- What it does: stiffens the front of a thin screen lid, just behind the handle, so that forces there reach the lid's sides.
- Ends: the lid's front sheet has two side flanges, 1 mm steel, with inner faces 433.6 mm apart. The bends between sheet and flanges have an inside radius of 1 mm.
- Room: 13 mm between the front sheet's inner face and the lid's back, but only 11 mm along the outer 110 mm at each end, where a shelf of the handle reaches over the beam's edge; 3.7 mm between the latch parts and the screen module's edge.
- Load 1: lifting the lid, 35 N at mid-length, square to the front sheet.
- Load 2: a tug on the locked drawer, 50 N toward the screen at each end, 6 mm from the flange.
- It stays in the lid for life. Yearly need: 3,000.

Lifting decides the section. A plain bar 3 mm thick and 10 high, set on edge, has a section modulus of 3 × 10²/6 = 50 mm³. With 35 N in the middle of 433.6 mm it sees 35 × 433.6/4/50 = 76 MPa and bends about 1.1 mm, even without help from the front sheet.

The latch pushes across the thin side, but only 6 mm from each flange: 50 × 6/15 = 20 MPa. So 3 mm is enough, and it fits the 3.7 mm gap.

The bar is S235 steel, which welds easily. It is laser-cut to a length of 433.2 mm and welded to both flanges, then coated with the lid's front. The two lower corners are chamfered by 1 mm, to clear the bends.

A bar of the full 433.6 mm would have no play between the flanges. Bends vary by a few tenths of a millimetre, so it could jam or spread the flanges, and the lid's back slips over them with only 0.2 mm to spare a side. The bar is therefore 0.4 mm shorter; the welds bridge the 0.2 mm left at each end.

The model, in OpenSCAD:

```openscad
// Lid beam. Carries a push on the handle out to the lid's sides.

$fn = 96;

SHEET = 1.0;
LID_X = 219;
LID_Z = 28;
LID_IN = LID_Z + SHEET;
BEZEL_X = LID_X - SHEET - 0.2;  // the back slips over the coated bezel
SCREEN_Y = 152;
MODULE = [430.4, 254.6];
SEAT_Y = SCREEN_Y - MODULE[1] / 2 - 0.5;  // the LCD lies between the beam and the hinge leaves
BEAM = [3, 10];
BEAM_X = BEZEL_X - SHEET - 0.2;  // play between the flanges, which the welds bridge

module beam() {
    translate([0, SEAT_Y, LID_IN])
        rotate([90, 0, 0])
            linear_extrude(BEAM[0])
                polygon([
                    [-BEAM_X + SHEET, 0],  // clears the bezel's bends
                    [BEAM_X - SHEET, 0],
                    [BEAM_X, SHEET],
                    [BEAM_X, BEAM[1]],
                    [-BEAM_X, BEAM[1]],
                    [-BEAM_X, SHEET]
                ]);
}

beam();
```
